Between a motor's encoder housing and its end cover, a seal must keep out coolant splash and oil. The cover's four M2.5 screws clamp through metal spacers, 4.5 mm across and 2.0 long, at (±24, ±14.5) mm from the shaft axis, and the seal has to carry these during assembly. The faces are 55 mm wide with corners notched from 18; the encoder room's opening comes within 2.2 mm of their edge. Two windows in the housing, 6.7 mm wide and 10 deep, centred at (±14.6, 22.2), open to side and rear, and the cover's 3 mm pins reach into them at (±14.6, 21.3). On the floor of each window, at its centre, sits the head of an M2.5 screw, 4.5 mm across and 2.5 high, which the seal must clear. The fitter works with the shaft level, so the seal must stay put by itself before the cover goes on. Quantity: 12,000 a year.

A flat ring would seal but fall off an upright face. I add two tongues that line the windows, 0.9 mm thick and 9.6 mm long, and these hold the gasket until the cover is on. Tongues rule out cutting from sheet, so it is compression-moulded in nitrile rubber, which stands oil; both tongues lie in the lower half of the mould.

The ring is 2.4 mm thick and the spacers stop it at 2.0 mm, a squeeze of one sixth. Spacer holes are 4.3 mm, 0.2 mm under size, so the spacers stay in while it is handled. The opening follows the encoder room, which leaves a band of about 2.1 mm at the sides. Holes of 3 mm let the cover's pins through.

CAD program (build123d, mm):

```python
"""Cover gasket. Two tongues line the windows of the encoder housing and hold the gasket while the cover goes on."""

import math
from build123d import *

SIDE = 55
HALF = SIDE / 2
NOTCH = 18  # the corner notches, which let a key reach the mounting screws, begin here
NOTCH_R = 3
EDGE_R = 1.2
STOCK = 0.4  # left on cast faces that are machined
COVER_GAP = 2
SQUEEZE = 0.2
SPACER_OD = 4.5
WINDOW, WINDOW_R, WINDOW_L, TONGUE_T = (14.6, 22.2), 3.35, 10, 0.9
WINDOWS = [WINDOW, (-WINDOW[0], WINDOW[1])]
COVER_SCREW = (24, 14.5)
COVER_SCREWS = [(i * COVER_SCREW[0], j * COVER_SCREW[1]) for j in (1, -1) for i in (1, -1)]
WALL, INNER_R, CHANNEL, WING, WING_TIP = 2.2, 21.3, 9.3, 11, 9  # room for the encoder and its cores
COVER_TOP = 26.6
PINS = [(x, y - 0.9) for x, y in WINDOWS]
PIN_D = 3


def mirrored(half):
    """The corners of a symmetric outline, from those of its right half."""
    return half + [(-x, y, r) for x, y, r in reversed(half)]


def rounded(corners, plane=Plane.XY):
    """A sketch through corners (x, y, radius)."""
    with BuildSketch() as sketch:
        Polygon(*[c[:2] for c in corners], align=None)
        for x, y, r in corners:
            if r:
                fillet(sketch.vertices().sort_by_distance((x, y, 0))[0], r)
    face = sketch.face()
    return plane * (face if face.normal_at().Z > 0 else -face)


def cross(half=HALF, notch=NOTCH, top=None):
    """The square with notched corners that runs through the motor."""
    top = top or half
    return mirrored([(notch, -half, EDGE_R), (notch, -notch, NOTCH_R), (half, -notch, EDGE_R),
                     (half, notch, EDGE_R), (notch, notch, NOTCH_R), (notch, top, EDGE_R + (top > half) * STOCK * 2)])


def encoder_room(wing, wing_tip, bottom):
    """The room round the encoder: a channel on top for its cores, wings for its coupling.."""
    out, low = HALF - WALL, NOTCH - WALL
    shoulder = math.sqrt(INNER_R ** 2 - CHANNEL ** 2)
    return mirrored([(low, -bottom, 2.5), (low, -wing, 3), (out, -wing_tip, 2.5), (out, wing_tip, 2.5), (NOTCH, wing, 2),
                     (CHANNEL, shoulder, 2), (CHANNEL, COVER_TOP - WALL, 2.5)])


HOUSING_ROOM = encoder_room(WING, WING_TIP, HALF - WALL)


def window_slot(radius, side, reach):
    """A slot round a window's screw, open to the side of the housing."""
    x, y = WINDOW
    with BuildSketch() as slot:
        with Locations((side * x, y)):
            Circle(radius)
        with Locations((side * (x + reach) / 2, y)):
            Rectangle(reach - x, 2 * radius)
    return slot.sketch


with BuildPart() as gasket:
    extrude(rounded(cross(HALF - 0.1, NOTCH + 0.1, HALF - 0.3)), COVER_GAP + 2 * SQUEEZE)
    extrude(rounded(HOUSING_ROOM), COVER_GAP + 2 * SQUEEZE, mode=Mode.SUBTRACT)
    for side in (1, -1):
        extrude(window_slot(WINDOW_R, side, NOTCH - 0.1), 2 * SQUEEZE - WINDOW_L)
        extrude(window_slot(WINDOW_R - TONGUE_T, side, NOTCH + 1), -WINDOW_L, mode=Mode.SUBTRACT)
    with Locations(*COVER_SCREWS):
        Hole(SPACER_OD / 2 - 0.1)
    with Locations(*PINS):
        Hole(PIN_D / 2)

result = gasket.part
```
